A rubber diaphragm, 1.25 mm thick with a 10 mm hole, lies on the 54 mm pad of a resist pump's piston and rolls down over its edge; this part seals the hole and holds the rubber on the pad against a refill suction of up to 51 kPa. From the pad's face, the piston has a socket 10.2 mm wide and 15 mm deep, through whose floor an M6 rod stands up 7.3 mm and pulls with up to 1.3 kN, and the chamber's roof is 19.75 mm up at rest, before a stroke of 14 mm. The rubber should be squeezed by a fifth and not twisted when the rod is tightened, resist and PGMEA wet the upper side, and 120 are needed a year.

Resist and PGMEA touch this part, so it is 316, turned from bar and electropolished to rinse clean.

The 10 mm hub goes 15 mm down and seats on the socket's floor. Metal meets metal there, so the squeeze does not depend on how hard the rod is tightened. Only a bead 16 mm across presses the rubber, from 1.25 to 1.0 mm. The rest of the disc lies at the rubber's free height.

The disc is 54 mm, as wide as the pad, because suction would lift any rubber left uncovered. Its lower rim is bevelled. At 4 mm thick it stops 0.5 mm below the roof, and little resist stays behind.

The M6 thread is blind, so nothing leaks along the rod. Two flats, 46 mm apart, hold the clamp while the rod is turned, and the diaphragm is not wrung.

The part in OpenSCAD (millimetres):

```openscad
// Diaphragm clamp. The piston's pad is z = 0. It is held by its flats while the rod draws its hub down onto the piston; only the bead squeezes the diaphragm.
//
// It covers the whole pad, so that suction can't lift the diaphragm off it.

$fn = 96;

eps = 0.01;
PUMP_PAD = 54;
DIAPHRAGM_T = 1.25;
ROD_THREAD = 6;
ROD_PITCH = 1;
CLAMP_D = PUMP_PAD;
CLAMP_T = 4;
CLAMP_FLATS = [46, 2.5];  // across flats, height
CLAMP_BEAD = 16;
CLAMP_HUB = 10;
CLAMP_HUB_L = 15;
CLAMP_TAPPED = 10;
CLAMPED_T = 0.8 * DIAPHRAGM_T;

r = CLAMP_D / 2;
top = DIAPHRAGM_T + CLAMP_T;
bead = CLAMP_BEAD / 2;
hub = CLAMP_HUB / 2;

// A hole that goes up from z = 0.
module drill(d, depth) {
    translate([0, 0, -eps])
        cylinder(d = d, h = depth + eps);
}

// Blind threads, drilled three pitches deeper.
module tap(m, pitch, depth) {
    drill(m, depth);
    drill(m - pitch, depth + 3 * pitch);
}

module spanner_flats(z0, z1, flats) {
    for (side = [-1, 1])
        translate([-flats, side > 0 ? flats / 2 : -flats, z0])
            cube([2 * flats, flats / 2, z1 - z0 + eps]);
}

difference() {
    rotate_extrude()
        polygon([
            [0, top],
            [r - 0.5, top],
            [r, top - 0.5],
            [r, DIAPHRAGM_T + 0.5],
            [r - 1.5, DIAPHRAGM_T],
            [bead + 0.5, DIAPHRAGM_T],
            [bead, CLAMPED_T],
            [hub, CLAMPED_T],
            [hub, 0.5 - CLAMP_HUB_L],
            [hub - 0.5, -CLAMP_HUB_L],
            [0, -CLAMP_HUB_L]
        ]);
    translate([0, 0, -CLAMP_HUB_L])
        tap(ROD_THREAD, ROD_PITCH, CLAMP_TAPPED);
    spanner_flats(top - CLAMP_FLATS[1], top, CLAMP_FLATS[0]);
}
```
